- Shows a camera's status lamp on its front. The black face blocks visible light, so this part carries it through.
- Datum: inner side of the face.
- Face: 1.7 mm thick here, with a round hole of 2.2 mm.
- Lamp: a small surface-mounted LED on a board 5.2 mm behind the datum, on the hole's axis.
- A foam ring round the lens comes within 2.4 mm of the axis on one side.
- Fitted from behind and glued before the face is mounted. It must not fall out or be pushed in by a finger.
- About -10 to 80 °C. 50,000 a year.

Light stays inside a clear rod if its sides are smooth, so this is a small straight pin in clear PC. It is injection moulded and polished at both ends.

- The rod is 2.0 mm across in the 2.2 mm hole. It ends 1.6 mm ahead of the datum, about 0.1 below the face's surface, where a finger hardly touches it.
- Its rear end stands 3.7 mm behind the datum, leaving 1.5 mm over the board for the lamp. The lamp spreads its light widely. From about 1 mm away the rod's end, 1.9 mm across, catches 0.95² / (0.95² + 1²), or about half of it; the lamp's current can make up for the rest.
- A flange, 3.8 mm across and 1 thick, rests on the face's inner side. It sets the depth, stops the pin from coming out at the front and gives the glue a place away from the rod's ends. At 1.9 mm radius it clears the foam by 0.5.
- The gate is on the flange's edge, so its mark is out of the light's way.

The part in FreeCAD (millimetres):

```python
"""Light pipe. Brings the status lamp's light through the face, which would block it.
z is the pin's axis and points out of the front; the datum, the face's inner side, lies at z = 29.8."""

import FreeCAD as App
import Part
from FreeCAD import Vector

PIPE_D = 2
PIPE_FLANGE = (3.8, 1)
PIPE_Z = (26.1, 31.4)
FACE_INSIDE_Z = 29.8


def turned(profile):
    """A profile of radius and height, revolved about z."""
    points = [Vector(r, 0, z) for r, z in profile]
    face = Part.Face(Part.makePolygon(points + points[:1]))
    return face.revolve(Vector(0, 0, 0), Vector(0, 0, 1), 360)


(flange_d, flange_t), (rear, front), radius = PIPE_FLANGE, PIPE_Z, PIPE_D / 2
back = FACE_INSIDE_Z - flange_t
pipe = turned([(0, rear), (radius - 0.05, rear), (radius, back), (flange_d / 2, back), (flange_d / 2, FACE_INSIDE_Z), (radius, FACE_INSIDE_Z),
               (radius, front - 0.2), (radius - 0.2, front), (0, front)])

result = pipe
Part.show(result)
```
